Two of these drive a camera's focusing slide from one 5 mm cross shaft. Each meshes with a brass rack 5 mm wide, with 20° teeth at 1.571 mm pitch, whose pitch line is 4.5 mm above the shaft's axis. Taking the rack's middle as datum, the shaft's 1.5 mm cross hole is 4 mm towards the camera's centre. The pocket round the pinion is 13 mm long and reaches from 7.5 mm on that side to 3.5 mm on the other. Both racks must engage at the same moment: when the shaft's cross hole points at the rack, a tooth must point there too. A hard turn against the stop can put 300 N mm on one pinion. Production is 400 a year.

The pitch of 1.571 mm is module 0.5, and a 4.5 mm pitch radius then gives 18 teeth, just enough to avoid undercutting at 20°. I turn the blank from free-cutting brass, ream it 5.02 mm and hob the teeth, thinned by 0.05 mm for backlash.

The toothed part is 4 mm wide, inside the rack's 5 mm. In the worst case one tooth takes 300 / 4.5 = 67 N, and its root sees about 67 / (4 x 0.5 x 0.31) = 108 MPa, which hard-drawn brass bears.

A pin through the teeth would spoil them, so a hub 7.5 mm across and 4 mm long stands on one side, with the 1.5 mm hole at its middle. That hole is drilled in a jig that locates on a tooth. With an even number of teeth, both ends of the hole line up with one, so the pinion can go on either way up.

The model, in CadQuery:

```python
"""Pinion."""

from math import acos, cos, pi, radians, sin, tan
import cadquery as cq

KNOB_PIN = (1.5, 8)
MODULE, TEETH, PINION_W, BACKLASH, PINION_BORE, HUB_D, HUB_L = 0.5, 18, 4, 0.05, 5.02, 7.5, 4
PITCH_R, TOOTH_STEP = MODULE * TEETH / 2, MODULE * pi
HUB_PIN = (PINION_W + HUB_L) / 2


base, tip, root = PITCH_R * cos(radians(20)), PITCH_R + MODULE, PITCH_R - 1.25 * MODULE


def flank(r, s):
    involute = lambda a: tan(a) - a
    a = (TOOTH_STEP / 2 - BACKLASH) / (2 * PITCH_R) + involute(radians(20)) - involute(acos(min(base / r, 1)))
    return r * cos(a), s * r * sin(a)


tooth = (
    cq.Workplane("XY", origin=(0, 0, -PINION_W / 2))
    .moveTo(*flank(root - 0.1, 1))
    .lineTo(*flank(base, 1))
    .threePointArc(flank(PITCH_R, 1), flank(tip, 1))
    .lineTo(*flank(tip, -1))
    .threePointArc(flank(PITCH_R, -1), flank(base, -1))
    .lineTo(*flank(root - 0.1, -1))
    .close()
    .extrude(PINION_W)
)

p = cq.Workplane("XY", origin=(0, 0, -PINION_W / 2)).circle(root).extrude(PINION_W)
for i in range(TEETH):
    p = p.union(tooth.rotate((0, 0, 0), (0, 0, 1), i * 360 / TEETH))

p = p.union(cq.Workplane("XY").circle(HUB_D / 2).extrude(-(PINION_W / 2 + HUB_L)))
p = p.cut(cq.Workplane("XY").circle(PINION_BORE / 2).extrude(PINION_W + HUB_L, both=True))
p = p.cut(
    cq.Workplane("YZ", origin=(0, 0, -HUB_PIN)).circle(KNOB_PIN[0] / 2).extrude(HUB_D, both=True)
)  # in line with a tooth

result = p
```
